- End of a short adjustable tie between two elbows of a linkage robot, 80 mm apart. Each tie has an eye at both ends.
- At the elbow: an M3 pin, drawn to 500 N, clamps the eye against a round face 5 mm across, with the pin's head or nut on the other side. The eye is fast on the pin.
- Toward the other elbow: M3 threaded rod on the line between the pins, square to them, locked by a nut.
- The links are stacked along the pins, so thickness here lengthens the pins.
- Force along the tie: up to about 100 N in a bad stop.
- Two eyes make up a year's need.

Thickness is the dimension to save. The rod's M3 thread runs through the middle of the eye's edge, and 6 mm leaves 1.5 mm of metal on each side of it.

The clamp then decides the material. 500 N on a 5 mm face, less the pin's hole and its countersink, is 500/8.9 = 56 MPa. 6061-T6 takes that without creeping, and a plastic eye would loosen.

The outline is a half round of 8 mm about the pin, running straight to an end face 12 mm from it for the lock nut. Beside the 3.1 mm pin hole, 29 mm² carry 100 N, under 4 MPa. The thread is 6.5 mm deep for 5 mm of rod, which leaves 1.5 mm for setting the length. The core hole stops 2.4 mm short of the pin hole. Outline and pin hole are milled in one set-up, and the thread is tapped in a jig.

The model, in build123d:

```python
"""Tie eye."""

from build123d import *

M3 = 3
M3_CLOSE = 3.1
M3_CORE = 2.5
LEAD_IN = 0.3
SEAT_LEAD_IN = 0.2
EYE_THICK, EYE_HEIGHT, EYE_REACH = 6, 8, 12
EYE_TAP_DEPTH = 6.5
EYE_CORE_DEPTH = 8

with BuildPart() as eye:
    with BuildSketch(Plane.XY.offset(-EYE_THICK / 2)):
        Circle(EYE_HEIGHT / 2)
        Rectangle(EYE_REACH, EYE_HEIGHT, align=(Align.MIN, Align.CENTER))
    extrude(amount=EYE_THICK)
    with Locations((0, 0, EYE_THICK / 2)):
        CounterSinkHole(M3_CLOSE / 2, M3_CLOSE / 2 + LEAD_IN, counter_sink_angle=90)
    with Locations(Plane.YZ.offset(EYE_REACH)):
        Hole(M3_CORE / 2, EYE_CORE_DEPTH)
        CounterSinkHole(M3 / 2, M3 / 2 + SEAT_LEAD_IN, EYE_TAP_DEPTH, 90)

result = eye.part
```
